Please design the cover that closes a gear chamber from below. The chamber holds oil and can reach 0.1 bar. Take the centre of its opening as datum: the opening is 40 mm in x and 85 mm in y. Round it lies a flat seat, 61 x 93 mm, with M4 threads 9 mm deep at x = ±24.5 and y = -30, 0 and 30. A gasket that is 0.8 mm thick when squeezed goes between.

The seat lies 7 mm above the face on which the whole gear unit stands, and nothing may reach that face, M4 button heads (2.2 mm high) included. Fitters won't look which way round it goes. The underside gets hosed down. We need 3,000 a year.

Pressure is no problem here: 0.1 bar on 40 x 85 mm is 34 N. The plate's real work is to press the gasket evenly between screws that stand 30 mm apart along the sides and 49 mm across the ends, so it wants stiffness in little height.

I use S235 sheet, 3.42 mm thick, laser cut and painted. Gasket, plate and screw head add up to 0.8 + 3.42 + 2.2 = 6.42 mm, which leaves 0.58 mm above the standing face. It stays flat, so no forming tool is needed.

The outline is 60 x 93 mm with 3 mm corners, 0.5 mm clear of the seat's edge on each long side. The six holes are 4.5 mm. Everything is symmetrical about the datum, so the cover seals either way round.

The model, in CadQuery:

```python
"""Gear cover. The centre of the chamber's opening, the brief's datum, is at x = 0, y = 1.5 here; z = 0 is the cover's underside."""

import cadquery as cq

PLATE_T = 3.42  # 10 gauge sheet
CLEARANCE = {2.5: 2.9, 3: 3.4, 4: 4.5, 6: 6.6, 8: 9, 10: 10.5}
NOSE_Y = -45
COVER_HALF = 30
COVER_END_Y = 48
COVER_MIDDLE_Y = (NOSE_Y + COVER_END_Y) / 2
COVER_SCREWS = [(side * 24.5, COVER_MIDDLE_Y + 30 * k) for side in (-1, 1) for k in (-1, 0, 1)]  # it seals either way round

cover = (
    cq.Workplane("XY")
    .center(0, COVER_MIDDLE_Y)
    .rect(2 * COVER_HALF, COVER_END_Y - NOSE_Y)
    .extrude(PLATE_T)
    .edges("|Z")
    .fillet(3)
)

screw_holes = cq.Workplane("XY").pushPoints(COVER_SCREWS).circle(CLEARANCE[4] / 2).extrude(PLATE_T)

result = cover.cut(screw_holes)
```
